The brush head of a washing robot hooks over two height carriages, one on each side, and is clamped to them. While the clamp is eased for adjustment, the head must still follow its carriage both up and down. Design the clamp plate that does this.

Datum: the midpoint between the two clamp bolts, on the head's outer face.
- M6 bolts at 13 mm above and below, with 12 mm washers, screwed into the carriage.
- The bolts pass through an open-ended slot in the head's 4 mm sheet, 12.3 mm wide, which the plate must bridge.
- The sheet has a 6.2 mm hole, 32 mm above the datum. A bought 6 × 10 mm dowel in the plate engages it.
- Backing the bolts out four turns, 4 mm, must free the head.
- About 200 N either way while eased.
- Wet, outdoors. 300 a year.

The plate has two jobs: to spread the bolts' clamping force over both sides of an open slot, and to carry a pin that locks head and carriage together in height.

Flat bar, 20 × 6 mm, does the first. It bridges the 12.3 mm slot with nearly 4 mm of bearing on each side. I saw it 65 mm long, which leaves 10 mm beyond the centres of the outermost holes.

For the second, the bolt holes are only 6.2 mm. Together with the 6.2 mm hole in the head that keeps the lost motion to a few tenths when the screw's direction changes. The dowel's hole is reamed to 5.97 mm for a press fit. The pin is set to stand out 3.5 mm, so the 4 mm from four turns draw it clear.

6061 needs no coating here. Hole spacing matters more than outline, so all three are made in one jig.

The part in CadQuery (millimetres):

```python
"""Keeper. Clamp plate; x points up. While the bolts are only eased it ties head to carriage, so that each height screw both lifts its side and draws it down."""

import cadquery as cq

TIGHT_PIN = 0.03  # dowels in reamed holes in aluminium
CLAMP_BOLT_STEP = 26
KEEPER_W = 20
KEEPER_T = 6
KEEPER_END = 10
KEEPER_PIN_Z = 32
KEEPER_PIN_D = 6
KEEPER_PLAY = 0.2
KEEPER_FROM, KEEPER_TO = -CLAMP_BOLT_STEP / 2 - KEEPER_END, KEEPER_PIN_Z + KEEPER_END

keeper = (
    cq.Workplane("XY")
    .moveTo((KEEPER_FROM + KEEPER_TO) / 2, 0)
    .rect(KEEPER_TO - KEEPER_FROM, KEEPER_W)
    .extrude(KEEPER_T)
    .faces(">Z")
    .workplane(origin=(0, 0, KEEPER_T))
    .rarray(CLAMP_BOLT_STEP, 1, 2, 1)
    .hole(6 + KEEPER_PLAY)
    .faces(">Z")
    .workplane(origin=(0, 0, KEEPER_T))
    .pushPoints([(KEEPER_PIN_Z, 0)])
    .hole(KEEPER_PIN_D - TIGHT_PIN)
)

result = keeper
```
